Please design the floor of a steam autoclave's chamber. It closes the lower end of a welded cylinder, 370 mm inside and 376 mm outside, and must lead all water to the middle.

Heights count from the upper face of a round pad, which is welded into the floor's centre and carries drain and heater. The pad's edge is 115.9 mm in diameter, and its upper face lies flush with the floor. The cylinder's lower edge is 72 mm above it.

A heater ring of 10 mm tube runs at 115 mm radius, its centre 26 mm up; keep at least 10 mm of water under it. A flat shelf ring, 360 mm outside, is welded in above the heater. Its underside must come between 40 and 50 mm up.

The floor works in steam at 134 °C, which has 0.20 MPa gauge. The safety valve opens at 0.255 MPa, and the water test takes 0.38 MPa. Water and ethanol also reach it. Quantity: 400 a year.

A flat floor would bend under 0.38 × π × 185² = 41 kN on test, and water would stand on it. A dish carries most of that load as tension and drains by itself. I spin it from stainless steel 304 over a mandrel, a cheap tool for 400 a year, and trim edge and centre hole afterwards.

The wall is 3 mm, so that it butts evenly against the cylinder. From 60 mm off the axis the floor rises on a 200 mm radius. This leaves 12.5 mm between floor and heater ring. A 37 mm knuckle, a tenth of the bore, turns it upward; a tight corner would bend harder under pressure and thin more in spinning. Above it, 9 mm of straight skirt keeps the weld out of the curve.

The 360 mm shelf ring comes to rest on the knuckle 44 mm up, within its limits and without a ledge. The centre hole is 116 mm, with a narrow flat edge that meets the pad squarely for a butt weld.

The part in build123d (millimetres):

```python
"""Dished bottom."""

from math import asin, cos, degrees, radians
from build123d import *

BORE_R = 185
WALL = 3
FLAT_R, CROWN_R, KNUCKLE_R, DISH_H = 60, 200, 37, 72
KNUCKLE_TURN = degrees(asin((BORE_R - KNUCKLE_R - FLAT_R) / (CROWN_R - KNUCKLE_R)))
KNUCKLE_Z = CROWN_R - (CROWN_R - KNUCKLE_R) * cos(radians(KNUCKLE_TURN))
SUMP_R = 58

with BuildPart() as part:
    with BuildSketch(Plane.XZ):
        with BuildLine():
            for t in (0, WALL):
                Line((SUMP_R, -t), (FLAT_R, -t))
                CenterArc((FLAT_R, CROWN_R), CROWN_R + t, -90, KNUCKLE_TURN)
                CenterArc((BORE_R - KNUCKLE_R, KNUCKLE_Z), KNUCKLE_R + t, KNUCKLE_TURN - 90, 90 - KNUCKLE_TURN)
                Line((BORE_R + t, KNUCKLE_Z), (BORE_R + t, DISH_H))
            Line((SUMP_R, 0), (SUMP_R, -WALL))
            Line((BORE_R, DISH_H), (BORE_R + WALL, DISH_H))
        make_face()
    revolve(axis=Axis.Z)

result = part.part
```
